Design the pinion that drives the output gear of a micro servo. Heights in mm from the underside of the wheel that turns it.

- It turns on a fixed, hardened 1.0 pin at up to 380 rpm, greased.
- The wheel is steel, 1.2 thick. Its hole has 8 teeth of module 0.3, 2.78 across outside and 2.3 at the narrowest.
- The output gear has 30 teeth, module 0.3, 20 degrees, shift -0.72, at 5.65 centres, from height 2.4 to 5.1. At stall the teeth carry 87 N, either way.
- Between the two, a fixed plate at 1.5 to 2.3 leaves an opening 3.7 wide.
- Another gear turns against its lower end at 0; a fixed pad faces its upper end at 5.25.
- 200,000 a year.

The last mesh is the most heavily loaded, 87 / 2.7 = 32 N per millimetre of face, so I use 420 stainless and harden it after hobbing.

Eight teeth with a shift of +0.55 are just free of undercut. Root diameter is 1.98 mm; with a bore of 1.05 mm, reamed for 0.05 mm of play on the pin, that leaves 0.47 mm under the roots. The tips are 3.24 mm across and pass the plate's opening with 0.23 mm a side.

The same teeth run the whole 5.1 mm length. Over the lowest 1.2 mm they are turned down to 2.8 mm and press into the wheel's toothed hole, 0.02 mm tight over the tips. The step above is a shoulder for the wheel to seat against. One hobbing pass therefore cuts both the gear and its drive.

At 5.1 mm it covers the output gear's full face and leaves 0.15 mm of end play under the pad.

The model, in build123d:

```python
"""Third pinion."""

import math
from build123d import *

DECK_TOP = 14.7
STAGES = [(0.3, 7, 30, 0.8), (0.3, 8, 30, 0.8), (0.3, 8, 30, 1.2), (0.3, 8, 30, 2.7)]
PRESSURE_ANGLE, PINION_SHIFT = 20, 0.55
PINION_BACKLASH = 0.02
TOPPING = 0.15  # modules taken off a pinion's tips to keep a land
STUB_D = 2.8
GEAR_GAP, END_PLAY = 0.3, 0.15  # between two wheels; along each shaft and under the motor
PRESS = 0.02
MOTOR_PRESS = 0.015
BREAK = 0.1
*WHEEL_Z, PLATE_Z = (DECK_TOP + GEAR_GAP * (k + 0.5) + sum(stage[3] for stage in STAGES[:k]) for k in range(4))
PIN_D = 1
RUNNING = 0.05  # play of a gear on its pin
PLATE_T = 0.8
PLATE_TOP = PLATE_Z + PLATE_T
MOTOR_SHAFT_D = 1
POT_SHAFT_D = 1.3
HUB_UNDER = 0.1
GEAR_Z = PLATE_TOP + HUB_UNDER
GEAR_TOP = GEAR_Z + STAGES[3][3]
PINIONS = [
    (MOTOR_SHAFT_D - MOTOR_PRESS, 1.5),
    (PIN_D + RUNNING, WHEEL_Z[2] - WHEEL_Z[0]),
    (POT_SHAFT_D + RUNNING, PLATE_Z - END_PLAY - WHEEL_Z[1]),
    (PIN_D + RUNNING, GEAR_TOP - WHEEL_Z[2]),
]


def level(z):
    return Plane.XY.offset(z)


def polar(radius, degrees):
    return radius * math.cos(math.radians(degrees)), radius * math.sin(math.radians(degrees))


def tip_diameter(module, teeth, shift):
    return module * (teeth + 2 + 2 * shift - 2 * TOPPING * (shift > 0))


def tooth_flank(module, teeth, shift, thinner, root_d=None, tip_d=None):
    """One flank of an involute tooth from root to tip, as radii and degrees from the tooth's middle."""
    angle = math.radians(PRESSURE_ANGLE)
    base = module * teeth / 2 * math.cos(angle)
    root = (root_d or module * (teeth - 2.5 + 2 * shift)) / 2
    tip = (tip_d or tip_diameter(module, teeth, shift)) / 2
    involute = lambda a: math.tan(a) - a
    half = (math.pi / 2 + 2 * shift * math.tan(angle) - thinner / module) / teeth + involute(angle)
    start = max(base, root)
    radii = [root] * (root < base) + [start, (start + tip) / 2, tip]
    return [(r, math.degrees(half - involute(math.acos(min(base / r, 1))))) for r in radii]


def toothed(teeth, flank, z=0):
    """The outline of a spur gear, with a tooth on +x."""
    pitch, (root, root_half), (tip, tip_half) = 360 / teeth, flank[0], flank[-1]
    with BuildSketch(level(z)) as gear:
        with BuildLine():
            for middle in (k * pitch for k in range(teeth)):
                for side in (-1, 1):
                    points = [polar(r, middle + side * half) for r, half in flank]
                    if len(points) > 3:
                        Line(*points[:2])
                    ThreePointArc(*points[-3:])
                CenterArc((0, 0), tip, middle - tip_half, 2 * tip_half)
                CenterArc((0, 0), root, middle + root_half, pitch - 2 * root_half)
        make_face()
    return gear.sketch


def pinion_profile(number):
    """Radius and height of the turned blank's outside, from its lower end up; 0 is the motor's pinion."""
    module, teeth, _, _ = STAGES[number]
    tip, stub, length = tip_diameter(module, teeth, PINION_SHIFT) / 2, STUB_D / 2, PINIONS[number][1]
    start = [(tip - BREAK, 0), (tip, BREAK)]
    if number:
        seat = STAGES[number - 1][3]
        start = [(stub - BREAK, 0), (stub, BREAK), (stub, seat), (tip, seat)]
    return [*start, (tip, length - BREAK), (tip - BREAK, length)]


number = 3

module, teeth, _, _ = STAGES[number]
bore, length = PINIONS[number]
with BuildPart() as gear:
    with BuildSketch(Plane.XZ):
        Polygon((bore / 2, 0), *pinion_profile(number), (bore / 2, length), align=None)
    revolve(axis=Axis.Z)
    past_tip = tip_diameter(module, teeth, PINION_SHIFT) + PRESS
    extrude(toothed(teeth, tooth_flank(module, teeth, PINION_SHIFT, PINION_BACKLASH, tip_d=past_tip)), amount=length, mode=Mode.INTERSECT)

result = gear.part
```
